One sheet of a motor's stator. The stack is 100 mm long and the motor gives 9.5 N m rated and 28.5 N m peak at up to 3,000 rpm, with eight rotor poles, so the field runs at up to 200 Hz.

Sizes from the shaft axis:
- The rotor is 72 mm across and needs 1 mm of air all round.
- The aluminium housing has a 116 H7 bore and goes on hot. It must be tight on every sheet when cold.
- Twelve coils, each wound straight on to its own tooth: 84 turns of 0.75 mm wire. The winding needle needs a 3 mm lane.
- Insulators at both ends locate by four 2.4 mm pegs on a 110 mm circle, at 45°, each in line with a tooth.

Number a year: one million at 200 to a motor.

A million sheets a year justify a progressive die. The strip is M400-50A, 0.5 mm thick, coated with bonding varnish so that the stack holds itself.

The bore is 74 mm for the 1 mm gap. The rim is 116.1 mm, 0.1 over the housing's bore, so that the hot housing grips it on cooling.

Twelve parallel teeth 8.5 mm wide carry the flux and suit coils wound in place. Behind the slots the ring is 4.7 mm at its thinnest. The ring's peak flux is 1/√3 of a tooth's, which asks for 4.9 mm, so both run at nearly the same density.

The slot mouths are 3 mm wide, just the needle's lane. The shoes beside them are 1.7 to 2.5 mm thick and keep the coils off the rotor. Slot corners are rounded 0.5 mm.

The peg holes are 2.8 mm, with play for the pegs. They lie behind a tooth, where the ring is thickest.

The model, in FreeCAD:

```python
"""Stator lamination."""

import math
import FreeCAD as App
import Part
from FreeCAD import Vector

BORE = 116
SHEET = 0.5
SLOTS, STATOR_D, STATOR_BORE = 12, BORE + 0.1, 74
TOOTH_W, SHOE, SLOT_BOTTOM, SLOT_MOUTH, SLOT_R = 8.5, 38.5, 51.5, 3, 0.5
PEG_CIRCLE = 110
PEG_HOLE = 2.8


def polar(radius, angle):
    return radius * math.cos(math.radians(angle)), radius * math.sin(math.radians(angle))


def turned(point, angle):
    c, s = polar(1, angle)
    return point[0] * c - point[1] * s, point[0] * s + point[1] * c


def circle_of(diameter, count, start=0):
    return [polar(diameter / 2, start + 360 * k / count) for k in range(count)]


def outline(points):
    """A face from corners (u, v) or (u, v, radius)."""
    corners = [Vector(p[0], p[1], 0) for p in points]
    bends = []
    for i, p in enumerate(points):
        corner = corners[i]
        if len(p) == 2:
            bends.append([corner])
            continue
        radius = p[2]
        back = (corners[i - 1] - corner).normalize()
        ahead = (corners[(i + 1) % len(corners)] - corner).normalize()
        half = back.getAngle(ahead) / 2
        setback = radius / math.tan(half)
        middle = corner + (back + ahead).normalize() * (radius / math.sin(half) - radius)
        bends.append([corner + back * setback, middle, corner + ahead * setback])
    edges = []
    for i, bend in enumerate(bends):
        edges.append(Part.LineSegment(bends[i - 1][-1], bend[0]).toShape())
        if len(bend) == 3:
            edges.append(Part.Arc(*bend).toShape())
    return Part.Face(Part.Wire(edges))


SLOT_PITCH = 360 / SLOTS
PEGS = circle_of(PEG_CIRCLE, 4, 45)


def on_tooth(radial, across):
    """A point given along and across the tooth before a slot, seen from that slot, whose middle is the x axis."""
    return turned((radial, across), -SLOT_PITCH / 2)


def slot_corners(start=STATOR_BORE / 2 - 2):
    """One slot along x, with its mouth drawn on to the radius start."""
    half = math.radians(SLOT_PITCH / 2)
    lip = (SHOE + SLOT_MOUTH / 2 * math.sin(half)) / math.cos(half) - SLOT_MOUTH * math.tan(half)
    side = [(start, -SLOT_MOUTH / 2), (lip, -SLOT_MOUTH / 2), (*on_tooth(SHOE, TOOTH_W / 2), SLOT_R), (*on_tooth(SLOT_BOTTOM, TOOTH_W / 2), SLOT_R)]
    return side + [(SLOT_BOTTOM / math.cos(half), 0, SLOT_R)] + [(x, -y, *r) for x, y, *r in reversed(side)]


def slotted_ring(outer, inner):
    ring = Part.makeCylinder(outer / 2, SHEET).cut(Part.makeCylinder(inner / 2, SHEET))
    slot = outline(slot_corners()).extrude(Vector(0, 0, SHEET))
    return ring.cut([slot.rotated(Vector(0, 0, 0), Vector(0, 0, 1), k * SLOT_PITCH) for k in range(SLOTS)])


holes = [Part.makeCylinder(PEG_HOLE / 2, SHEET, Vector(x, y, 0)) for x, y in PEGS]

result = slotted_ring(STATOR_D, STATOR_BORE).cut(holes)
Part.show(result)
```
